This is the frame behind a forklift's left side cover. Coordinates: x rearward, y right, z up.

- The cover is 2 mm thick. Its outer face runs along y −440 to x 1010, then slants towards (1120, −283) and ends 10 mm short of it. A separate 2 mm cover closes the rear, its outer face at x 1120.
- Stand on a 10 mm skirt at z 300, inner faces flush at y −430. Reach z 1,040.
- Join a bulkhead edge at x 464 to 484, and a rear rail ending at y −235, z 950 to 1,040.
- Pass M6 cover studs at (x, z) = (442, 325), (505, 1005) and (920, 1010), with 1.5 mm all round. At its root each stud has a collar 7.5 mm across and 1 mm high, which also enters the frame.
- Take M6 cover screws at z 340, 670 and 1,000, on the slant's middle and at y −255.
- Take a charging plate on M6 screws at x 514 and 726, z 361 and 609. Keep x 540 to 700, z 360 to 550 open behind it.
- Carry half of a 17 kg controller plate on a lug at x 680, z 800 to 1,030.
- 150 a year, indoors.

The frame has to follow the cover closely and hold threads, while its load is small. I make it from one 8 mm S355 sheet, laser-cut and bent twice round the rear corner to a 15 mm inside radius. Its outer face lies 2 mm inside that of both covers, so they rest directly on it.

Eight millimetres gives the M6 screws eight threads without welded nuts. The stud holes are 9 mm, which leaves the 1.5 mm asked for around each thread, but only 0.75 mm around its collar. The cover can therefore shift 0.75 mm each way, as far as its own 7.5 mm screw holes let it, but at the collar the 1.5 mm is missed. The stud holes must be countersunk from outside, at 90° to 13 mm. Where the collar ends, 1 mm deep, they are then 11 mm wide and leave 1.75 mm around it.

The front stud lies ahead of the bulkhead, so a tab reaches forward to x 425 at the foot.

The charging opening is 170 × 210 mm. Its screws fall in the steel around it. Three more windows open the side; between the upper two a 65 mm strip remains, and the controller lug is welded to that. All windows have 20 mm corner radii. Welding to skirt, bulkhead and rail completes the frame.

The model, in build123d:

```python
"""Left frame."""

import functools
import math
from build123d import *

def sind(angle):
    return math.sin(math.radians(angle))


def cosd(angle):
    return math.cos(math.radians(angle))


def tand(angle):
    return math.tan(math.radians(angle))


SUB = Mode.SUBTRACT


def plan(z=0):
    """Sketch plane (x, y) that faces up."""
    return Plane.XY.offset(z)


def side(y=0):
    """Sketch plane (x, z) that faces left."""
    return Plane.XZ.offset(-y)


def across(x=0):
    """Sketch plane (y, z) that faces rearward."""
    return Plane.YZ.offset(x)


def grid(us, vs):
    return [(u, v) for u in us for v in vs]


def pair(u, about=0):
    return (about - u, about + u)


def box_points(u0, u1, v0, v1, r=0):
    return [(u0, v0, r), (u1, v0, r), (u1, v1, r), (u0, v1, r)]


def outline(points, plane=Plane.XY):
    """A sketch through corners (u, v) or (u, v, radius)."""
    turn = sum(a[0] * b[1] - a[1] * b[0] for a, b in zip(points, [*points[1:], points[0]]))
    with BuildSketch(plane) as sketch:
        Polygon(*[p[:2] for p in points[:: 1 if turn > 0 else -1]], align=None)
        for p in points:
            if len(p) == 3 and p[2]:
                fillet(sketch.vertices().sort_by_distance((p[0], p[1], 0))[0], p[2])
    return sketch.sketch


def beside(path, by):
    """The open path moved to its left."""
    ways = [(Vector(*b[:2]) - Vector(*a[:2])).normalized() for a, b in zip(path, path[1:])]
    lefts = [Vector(-w.Y, w.X) for w in ways]
    mitres = [(a + b) / (1 + a.dot(b)) for a, b in zip([lefts[0], *lefts], [*lefts, lefts[-1]])]
    return [(p[0] + by * m.X, p[1] + by * m.Y) for p, m in zip(path, mitres)]


def folded(path, t, radius, plane=Plane.XY):
    """The section of a sheet that lies to the left of the path, bent to an inside radius at each corner."""
    lefts = [(b[0] - a[0]) * (c[1] - b[1]) > (b[1] - a[1]) * (c[0] - b[0]) for a, b, c in zip(path, path[1:], path[2:])]
    near = [0, *[radius + t * left for left in lefts], 0]
    far = [0, *[radius + t * (not left) for left in lefts], 0]
    return outline([(*p, r) for p, r in zip(path, near)] + [(*p, r) for p, r in zip(beside(path, t), far)][::-1], plane)


def bosses(plane, spots, d, height, mode=Mode.ADD):
    """Round bosses that rise from the plane, or sink from it if the height is negative."""
    with Locations(*[plane * Pos(u, v, height / 2) for u, v in spots]):
        Cylinder(d / 2, abs(height), mode=mode)


def holes(plane, spots, d, depth):
    """Plain holes, along the plane's normal if depth is positive."""
    bosses(plane, spots, d, depth, SUB)


def window(plane, u0, u1, v0, v1, depth, r=0):
    extrude(outline(box_points(u0, u1, v0, v1, r), plane), depth, mode=SUB)


BODY_Y = 440
CORNER_X = 1010
BODY_REAR, CORNER_ANGLE = 1120, 55  # rear wall
REAR_Y = BODY_Y - (BODY_REAR - CORNER_X) * tand(CORNER_ANGLE)
SKIRT_TOP = 300
SKIRT_T = 10
CORNER_R = 25
FRAME_T, FRAME_TOP, FRAME_END = 8, 1040, 235  # side frames under the covers
FRAME_WINDOWS = [(535, 705, 350, 560), (760, 950, 350, 610), (530, 650, 670, 980), (715, 950, 670, 980)]
INNER_Y, INNER_REAR = BODY_Y - SKIRT_T, BODY_REAR - SKIRT_T
BULK_X = 464
COVER_T = 2
COVER_STUDS = [(442, 325), (505, 1005), (920, 1010)]  # reached from the front and from above
COVER_SCREWS_Z, REAR_SCREW_Y = (340, 670, 1000), 255
CHARGE_AT = (620, 485)
CHARGE_SCREWS = (212, 248)


def wall_line(inset, x0, y1):
    """The body's left wall in plan, from x0 round the left rear corner to y1."""
    return beside([(x0, -BODY_Y), (CORNER_X, -BODY_Y), (BODY_REAR, -REAR_Y), (BODY_REAR, -y1)], inset)


def corner_plane(inset=0):
    """The left rear corner's slanted face, looking out, about its middle."""
    a, b = wall_line(0, 0, 0)[1:3]
    return Plane(((a[0] + b[0]) / 2, (a[1] + b[1]) / 2, 0), (cosd(CORNER_ANGLE), sind(CORNER_ANGLE), 0), (sind(CORNER_ANGLE), -cosd(CORNER_ANGLE), 0)).offset(-inset)


def charge_screws():
    return grid(pair(CHARGE_SCREWS[0] / 2, CHARGE_AT[0]), pair(CHARGE_SCREWS[1] / 2, CHARGE_AT[1]))


@functools.cache
def make_left_frame():
    with BuildPart() as frame:
        extrude(folded(wall_line(COVER_T, BULK_X, FRAME_END), FRAME_T, CORNER_R - SKIRT_T, plan(SKIRT_TOP)), FRAME_TOP - SKIRT_TOP)
        x, z = COVER_STUDS[0]
        extrude(outline([(BULK_X, SKIRT_TOP), (BULK_X, z + 25), (x - 17, z + 25, 10), (x - 17, SKIRT_TOP)], side(-INNER_Y)), FRAME_T)
        for x0, x1, z0, z1 in FRAME_WINDOWS:
            window(side(-INNER_Y), x0, x1, z0, z1, FRAME_T, 20)
        holes(side(-INNER_Y), charge_screws(), 6, FRAME_T)
        holes(side(-INNER_Y), COVER_STUDS, 9, FRAME_T)
        holes(corner_plane(COVER_T), grid([0], COVER_SCREWS_Z), 6, -FRAME_T)
        holes(across(INNER_REAR), grid([-REAR_SCREW_Y], COVER_SCREWS_Z), 6, FRAME_T)
    return frame.part


result = make_left_frame()
```
